In a palletizing robot this arm turns on the shoulder axis and drives the forearm through a link. Distances are from that axis and from the robot's middle plane.

- Reducer: output face 182 mm right of the plane, spigot 250, twelve M16 on 208, and on the same circle a 10 mm dowel, opposite the link's pin. Its old grease leaves through the crank. It turns inside a 290 mm ring in the turret's right cheek, whose inner face is 146 mm right of the plane.
- Link: eye 60 wide and 110 across, centred on the plane, on a 40 mm pin 565 out. A 50 mm collar spaces its bearings from one side.
- Lower arm, on the same axis: hub 274 across, from 95 mm right of the plane leftward. Between 235 and 335 mm out, the arm's right side steps out to 140 mm. It stands 25° to 160° from the crank.
- Stops: a 60 × 90 buffer plate on two M8, 56 apart, meets the lower arm; a small pad lands on the turret with the forearm down.
- A motor's corner passes the left underside about 430 out.
- An 8 mm gauge pin, which sets the axis' angle, passes the turret's cheek into the crank, 238 out and 14 above the line to the link's pin.
- Load: 11 kN m peak; at 160° the link pulls 57 kN.
- 200 a year.

The link pulls in the middle plane, 182 mm beside the reducer's face: 57 kN × 0.182 m = 10.4 kN m of side bending and twist. An open arm is weak in twist, so the crank is a closed, cored box with 13 mm walls. Ductile iron from a sand mould suits that shape at 200 a year.

The lower arm's hub is in the way. The box wraps round it at 144 mm radius, 7 mm clear, and only a broad web passes behind it, 6 mm off its face. The flange is about 272 mm across inside the 290 mm ring. A 5 mm rim locates the spigot, and the M16 threads are 27 mm deep.

The far end is a fork with a 72 mm gap for the 60 mm eye. One side is bored 50 mm, for a pin whose head clamps the bearings against the collar; the other holds the 40 mm pin.

The buffer has a flat seat on the box's inner face, and a dog on the web carries the small pad. A notch clears the motor. Two windows hold the core's ends.

The model, in CadQuery:

```python
"""Crank: X runs from the shoulder axis to the link's pin, and Z from the robot's middle plane to its left, so UP is left and DOWN is right."""

import math
import cadquery as cq

SHOULDER_X, SHOULDER_Z = -340, 745
CRANK = 565
TAIL_ANGLE = 3.2  # between the crank's line and the forearm's, which the link keeps
J3_RANGE = (-120, 15.5)
OVERRUN = 1  # from the controller's limit to a buffer
DRAFT = 1.2  # of cast walls, from the parting
LEAD_IN = 1  # chamfer at the mouth of each seat
PITCH = {3: 0.5, 4: 0.7, 5: 0.8, 6: 1, 8: 1.25, 10: 1.5, 12: 1.75, 16: 2, 20: 2.5}
CLAMP_HOLE = 6.6  # holes that hold a long casting on the machine's table
UP, DOWN = (0, 0, 1), (0, 0, -1)


class Seat:
    def __init__(self, at, out, pad, steps):
        self.at, self.out, self.pad, self.steps = at, out, pad, steps


class Hole:
    def __init__(self, at, along, d, depth, kind="drill", pitch=None):  # kind: drill, ream, tap, tap through
        self.at, self.along, self.d, self.depth, self.kind, self.pitch = at, along, d, depth, kind, pitch


def polar(radius, angle, about=(0, 0)):
    return about[0] + radius * math.cos(math.radians(angle)), about[1] + radius * math.sin(math.radians(angle))


def spaced(count, first=0):
    return [first + 360 * k / count for k in range(count)]


def ring(radius, angles, z=0, about=(0, 0)):
    return [(*polar(radius, a, about), z) for a in angles]


def facing(at, out):
    return cq.Location(cq.Plane(cq.Vector(*at), None, cq.Vector(*out)))


def turned(profile):
    """The solid that a closed profile of (radius, z) sweeps about Z."""
    return cq.Workplane("XZ").polyline(profile).close().revolve(360, (0, 0, 0), (0, 1, 0)).val()


def bored(seat):
    """What the machine takes out at a seat."""
    profile, top = [(0, 0.5)], 0
    for k, (d, depth) in enumerate(seat.steps):
        profile += [(d / 2, top)] if k else [(d / 2 + LEAD_IN + 0.5, 0.5), (d / 2, -LEAD_IN)]
        top = -depth
        profile.append((d / 2, top))
    return turned([*profile, (0, top)]).moved(facing(seat.at, seat.out))


def full_depth(hole):
    """How far tap or reamer goes: a tap runs two pitches past a through hole."""
    return hole.depth + (2 * (hole.pitch or PITCH[hole.d]) if hole.kind == "tap through" else 0)


def drill_size(hole):
    """Diameter and depth of the drill that makes a hole."""
    pitch = hole.pitch or PITCH.get(hole.d)
    if hole.kind.startswith("tap"):
        return round(hole.d - pitch + 0.01, 1), full_depth(hole) + 2 * pitch
    return (hole.d - 0.2, hole.depth) if hole.kind == "ream" else (hole.d, hole.depth)


def drilled(hole):
    d, depth = drill_size(hole)
    profile = [(0, -1), (hole.d / 2, -1), (hole.d / 2, full_depth(hole))]
    if hole.kind.startswith("tap"):
        profile += [(d / 2, full_depth(hole)), (d / 2, depth)]
    return turned([*profile, (0, depth + 0.3 * d)]).moved(facing(hole.at, hole.along))


def machine(body, seats=(), holes=()):
    """Takes seats and holes out of a body."""
    for cuts in ([bored(s) for s in seats], [drilled(h) for h in holes]):
        if cuts:
            body = body.cut(cq.Workplane().newObject(cuts))
    return body


def outline(stations, inset=0):
    """A smooth closed line, anticlockwise, round circles (x, y, radius; negative for a hollow)."""
    runs = []
    for (x, y, r), (u, v, s) in zip(stations, stations[1:] + stations[:1]):
        heading = math.atan2(v - y, u - x) + math.asin((r - s) / math.hypot(u - x, v - y))
        way = cq.Vector(math.cos(heading), math.sin(heading), 0)
        out = cq.Vector(way.y, -way.x, 0)
        runs.append((cq.Vector(x, y, 0) + out * (r - inset), cq.Vector(u, v, 0) + out * (s - inset), way))
    edges = []
    for (_, last, way), (start, end, _) in zip(runs[-1:] + runs, runs):
        edges += [cq.Edge.makeTangentArc(last, way, start), cq.Edge.makeLine(start, end)]
    return cq.Wire.assembleEdges(edges)


def slab(stations, half, inset=0, parting=0):
    """A cast body on an outline, drafted both ways from its parting."""
    slope = math.tan(math.radians(DRAFT))
    return cq.Solid.makeLoft([outline(stations, inset + slope * abs(z - parting)).moved(cq.Location((0, 0, z))) for z in (-half, parting, half)], True)


def pocket(stations, z0, z1, draft=2):
    """A drafted pocket or pad: the outline at z0, narrowing toward z1."""
    lean = abs(z1 - z0) * math.tan(math.radians(draft))
    return cq.Solid.makeLoft([outline(stations).moved(cq.Location((0, 0, z0))), outline(stations, lean).moved(cq.Location((0, 0, z1)))], True)


def prism(stations, z0, z1, inset=0):
    return cq.Solid.extrudeLinear(outline(stations, inset).moved(cq.Location((0, 0, z0))), [], cq.Vector(0, 0, z1 - z0))


def boss(at, out, d, height, draft=2):
    """A drafted round boss whose face lies at at."""
    return turned([(0, 0), (d / 2, 0), (d / 2 + height * math.tan(math.radians(draft)), -height), (0, -height)]).moved(facing(at, out))


def across(stations, y0, y1, inset=0):
    """A body on an outline in X and Z, between two values of Y."""
    return prism(stations, -y1, -y0, inset).moved(cq.Location(cq.Plane.named("XZ")))


def oblong(x0, x1, y0, y1, radius):
    return [(x1 - radius, y0 + radius, radius), (x1 - radius, y1 - radius, radius), (x0 + radius, y1 - radius, radius), (x0 + radius, y0 + radius, radius)]


BUFFER = (60, 90, 29)
BUFFER_BOLTS = [(0, -28), (0, 28)]
DOG_BUFFER = (36, 32, 10)  # bonded to the crank's dog, which lands on the right cheek's ledge with the forearm down
ZERO_PIN = 8  # a gauge pin through the reamed holes in crank and turret sets the crank's angle


def buffer_seat(point, angle, z):
    """The frame of a buffer on an edge of an outline; it faces along angle."""
    return cq.Location(cq.Plane(cq.Vector(*point, z), cq.Vector(*polar(1, angle - 90), 0), cq.Vector(*polar(1, angle), 0)))


def under_buffer(point, angle, radius):
    """The two corners of an outline between which a buffer's seat lies."""
    return [(*polar(BUFFER[0] / 2 + 1, angle + side, polar(-radius, angle, point)), radius) for side in (-90, 90)]


def buffer_holes(seat, depth=14, kind="tap"):
    inward = (cq.Plane(seat).zDir * -1).toTuple()
    return [Hole((seat * cq.Location((*p, 0))).toTuple()[0], inward, 8, depth, kind) for p in BUFFER_BOLTS]


EYE_BEARING_WIDTH = 19  # 32008
PIN_D = 40
COLLAR_D = 50
EYE_CLIP = 2.5
EYE_STACK = 2 * EYE_BEARING_WIDTH + EYE_CLIP
PIN_GRIP = 54  # from the seat's face to the pin's head
COLLAR = PIN_GRIP - EYE_STACK
EYE_MID = COLLAR + EYE_STACK / 2  # from the seat's face to the middle of an eye
FORK_GAP, FORK_HALF = 36, 61  # half sizes of the forks that take the rear link


def fork_seats(x, y):
    return [Seat((x, y, FORK_HALF), UP, 0, [(COLLAR_D, FORK_HALF + EYE_MID), (PIN_D, 2 * FORK_HALF + 1)]), Seat((x, y, -FORK_HALF), DOWN, 66, [(PIN_D, 2)])]


DOWEL_D = 10
DOWEL_LENGTH = 24
RV_DOWEL = (-104, 0)
GREASE_WAY = 8
RV_OUTPUT = 250
RV_OUTPUT_BOLTS = ring(104, spaced(12, 15))
J3_OUTPUT = 182
RV_ROOM = 150
RV_ROOM_DEPTH = 3


def dowel_hole(point, z, along):
    return Hole((*point, z), along, DOWEL_D, DOWEL_LENGTH / 2 + 1, "ream")


def drain_holes(angle, radius, z, face):
    """The old grease leaves the reducer's output face by a hole in the crank, and by one from the hub's rim, which a plug closes."""
    inward, start = (*polar(-1, angle), 0), RV_ROOM / 2 - 10
    return [Hole((*polar(start, angle), face), DOWN if face > z else UP, GREASE_WAY, abs(face - z)), Hole((*polar(radius, angle), z), inward, GREASE_WAY, radius - start),
            Hole((*polar(radius, angle), z), inward, 10, 12, "tap", 1)]


CHEEK_IN = 146
CRANK_BELLY = 9
CRANK_EYE_R = 58
LEDGE_STOP = (-537, 852)
CRANK_ZERO = (238, 14)
ARM_HUB_R = 137
ARM_HUB_RIGHT = 95
ARM_STEP = (235, 335)


def fork_gap(pin, stations):
    """The gap of a fork that takes the rear link, with the pad on which the collar seats."""
    gap = cq.Workplane(obj=slab(stations, FORK_GAP)).faces("|Z").edges().fillet(4)
    return gap.cut(boss((*pin, -EYE_MID + 2), UP, COLLAR_D - 3, 8, 10))


CRANK_FLANGE_R, CRANK_HUB_R, CRANK_BACK, CRANK_WEB, CRANK_FACE, CRANK_WALL = 136, 108, -CHEEK_IN + 3, -ARM_HUB_RIGHT - 6, -35, 13
CRANK_PARTING = CRANK_BACK + 3
CRANK_WRAP, CRANK_FACING = ARM_HUB_R + 7, 119  # the box's face toward the lower arm; it carries the buffer that meets that arm
CRANK_STOP = polar(360, CRANK_FACING - 90, polar(-CRANK_WRAP, CRANK_FACING))
CRANK_BUFFER = buffer_seat(CRANK_STOP, CRANK_FACING, CRANK_PARTING) * cq.Location((0, 0, 0), (1, 0, 0), DRAFT) * cq.Location((0, -50, 0))
CRANK_GAP = [(535, -135, 10), (CRANK + 85, -135, 10), (CRANK + 85, 120, 10), (405, 120, 10), (405, 52, 10), (500, -64, -20)]  # its root clears the rear link in every pose
CRANK_BELLY_START = polar(200, 180 + CRANK_BELLY, polar(CRANK_EYE_R + 4 + 200, CRANK_BELLY - 90, (CRANK, 0)))
CRANK_SIDE = [(0, 0, -CRANK_WRAP), (28, -168, 24), (115, -115, 72), (*CRANK_BELLY_START, -200), (CRANK, 0, CRANK_EYE_R + 4), under_buffer(CRANK_STOP, CRANK_FACING, 25)[0]]
CRANK_PLAN = [(-20, CRANK_BACK + 20, 20), (400, CRANK_BACK + 40, 40), (535, -FORK_HALF - 29, -30), (CRANK + 90, -FORK_HALF + 21, 20), (CRANK + 90, FORK_HALF - 21, 20), (412, FORK_HALF - 26, 25),
              (305, CRANK_FACE + 65, -65), (130, CRANK_FACE - 60, 60), (-20, CRANK_WEB - 5, 20)]
CRANK_HIGHEST = TAIL_ANGLE - J3_RANGE[0] + OVERRUN  # here a dog on the web lands on the turret's ledge, before the forearm reaches the plugs of J4's motor
DOG_FACING = 270 - CRANK_HIGHEST
DOG_STOP = polar(SHOULDER_Z - LEDGE_STOP[1] - DOG_BUFFER[2], DOG_FACING, polar(LEDGE_STOP[0] - SHOULDER_X, -CRANK_HIGHEST))
DOG_CORNERS = [(13, 14, 8), (19, 2, 2), (-24, -5, -5)]  # along its face, behind it, radius
DOG = [(*polar(along, DOG_FACING - 90, polar(-behind, DOG_FACING, DOG_STOP)), radius) for along, behind, radius in DOG_CORNERS]
CRANK_WEB_SIDE = [(0, 0, CRANK_HUB_R), (25, -160, 22), (308, -12, 15), (300, 70, -60), *DOG, (130, 45, 60)]
CRANK_WEB_SECTION = [(0, CRANK_BACK), (ARM_STEP[1] - 5, CRANK_BACK), (ARM_STEP[0], CRANK_WEB), (0, CRANK_WEB)]  # it thins where the lower arm steps out
CRANK_POCKET = [(0, CRANK_WEB + 1), (92, CRANK_WEB + 1), (90, CRANK_PARTING + 8), (83, CRANK_PARTING + 1), (0, CRANK_PARTING + 1)]  # keeps the walls even; a short rib in from its rim carries the drain
CRANK_WINDOWS = [((150, -135, CRANK_FACE + 25), UP), ((368, -30, CRANK_BACK - 25), DOWN)]  # the ends of the core's prints
CRANK_NOTCH, CRANK_NOTCH_Z = [(385, -135, 15), (480, -135, 15), (462, -42, 18), (412, -55, 18)], 39  # passes the corner of J1's motor
CRANK_RIGHT = [Seat((0, 0, -J3_OUTPUT - 5), DOWN, 2 * CRANK_FLANGE_R - 2, [(RV_OUTPUT, 5), (RV_ROOM, 5 + RV_ROOM_DEPTH)]), fork_seats(CRANK, 0)[1]]
CRANK_LEFT = fork_seats(CRANK, 0)[:1]
CRANK_DOWEL, CRANK_DRAIN = dowel_hole(RV_DOWEL, -J3_OUTPUT, UP), drain_holes(180, CRANK_HUB_R, (CRANK_PARTING + CRANK_WEB) / 2, -J3_OUTPUT)
CRANK_HOLES = [*[Hole((x, y, -J3_OUTPUT), UP, 16, 27, "tap") for x, y, _ in RV_OUTPUT_BOLTS], Hole((*CRANK_ZERO, CRANK_BACK), UP, ZERO_PIN, CRANK_WALL + 4, "ream"),
               *CRANK_DRAIN, *buffer_holes(CRANK_BUFFER, 20, "tap through")]
CRANK_CLAMP_HOLES = [Hole((*p, CRANK_WEB), DOWN, CLAMP_HOLE, CRANK_WEB - CRANK_BACK + 1) for p in ((135, 85), (155, 15), (175, 58))]


def crank_skin():
    box = cq.Workplane(obj=slab(CRANK_SIDE, 160, parting=CRANK_PARTING)).intersect(across(CRANK_PLAN, -250, 250))
    section = turned(CRANK_WEB_SECTION).moved(cq.Location((0, 0, 0), (0, 0, 1), 180))
    web = cq.Workplane(obj=slab(CRANK_WEB_SIDE, 160, parting=CRANK_PARTING)).intersect(section)
    own_edges = cq.Compound.makeCompound(box.edges().vals() + web.edges().vals())

    def in_corner(edge):
        """Whether an edge above the parting lies where web and box meet."""
        if min(v.Z for v in edge.Vertices()) <= CRANK_PARTING + 1:
            return False
        return cq.Vertex.makeVertex(*edge.positionAt(0.5).toTuple()).distance(own_edges) > 0.001

    notch = cq.Workplane(obj=pocket(CRANK_NOTCH, FORK_HALF + 1, CRANK_NOTCH_Z)).faces("<Z").edges().fillet(6)
    return (
        box.union(web)
        .edges().filter(in_corner).fillet(14)
        .cut(notch)
        .union(boss(CRANK_RIGHT[0].at, DOWN, CRANK_RIGHT[0].pad, J3_OUTPUT + 5 + CRANK_PARTING, DRAFT))
        .union(boss(CRANK_RIGHT[1].at, DOWN, CRANK_RIGHT[1].pad, 6))
        .cut(turned(CRANK_POCKET))
        .union(pocket(oblong(-CRANK_HUB_R + 4, -48, -16, 16, 12), CRANK_PARTING, CRANK_WEB - 3))
    )


def crank_room():
    """The hollow with its two windows."""
    room = (
        cq.Workplane(obj=slab(CRANK_SIDE, 160, CRANK_WALL, parting=CRANK_PARTING))
        .intersect(across(CRANK_PLAN, -250, 250, CRANK_WALL))
        .cut(prism(CRANK_GAP, -200, 200, -CRANK_WALL))
        .cut(prism(CRANK_NOTCH, CRANK_NOTCH_Z - CRANK_WALL, FORK_HALF, -CRANK_WALL))
    )
    for at, out in CRANK_WINDOWS:
        room = room.union(boss(at, out, 40, 45, 3))
    return room


crank = crank_skin().cut(crank_room()).cut(fork_gap((CRANK, 0), CRANK_GAP))
crank = machine(crank, CRANK_LEFT)
crank = machine(crank, CRANK_RIGHT, [*CRANK_HOLES, CRANK_DOWEL, *CRANK_CLAMP_HOLES])

result = crank
```
